This is the pivot on which a mower's deck link swings, a few degrees at a time, in wet grass and dirt. Each mower has two, so 60,000 a year.

Measured from the mower's centre plane: two steel cheeks, each 3 mm thick, have inner faces at ±41.8 mm and reamed 6 mm holes. Between them the link turns on two plain bushes with a 6.04 mm bore, centred at ±37.5 mm. Either bush may press with up to 170 N.

The pin goes in from one side once the deck is in place. A dealer must be able to take it out again with simple tools, and it mustn't wander sideways.

Wet grass would rust plain steel and seize the bushes, so the pin is stainless 303, which turns well. It is ground to 5.98 mm: 0.02 mm of play in the cheeks, 0.06 mm in the bushes.

The load sits 43.3 - 37.5 = 5.8 mm from the middle of a cheek. That gives 170 × 5.8 / 21 mm³ = 47 MPa, low for this steel.

A groove near each end, 5 mm in diameter and 0.75 mm wide, takes an E-clip. The grooves start at ±44.9 mm, 0.1 mm outside the cheeks, so the clips hold the pin without clamping the thin sheet. Either clip comes off with a screwdriver.

The pin is 95.3 mm long. Both ends are chamfered, so it finds its way through the cheeks and bushes.

CAD program (build123d, mm):

```python
"""Front link pin."""

from build123d import *

BRACKET_T = 3
BRACKET_CHEEK = 41.8
PIN_D = 6


def turned(profile):
    """A solid of revolution about z from corners (radius, z)."""
    return Solid.revolve(Face(Wire.make_polygon([(r, 0, z) for r, z in profile])), 360, Axis.Z)


FRONT_PIN = (PIN_D - 0.02, BRACKET_CHEEK + BRACKET_T + 0.1, 5, 0.75)


def pin_profile(d, span, groove, width):
    end = [(d / 2, span), (groove / 2, span), (groove / 2, span + width), (d / 2, span + width), (d / 2, span + width + 1.5), (d / 2 - 0.5, span + width + 2)]
    return [*[(r, -z) for r, z in end[::-1]], *end]


sizes = FRONT_PIN

profile = pin_profile(*sizes)
with BuildPart() as pin:
    add(turned([(0, profile[0][1]), *profile, (0, profile[-1][1])]))

result = pin.part
```
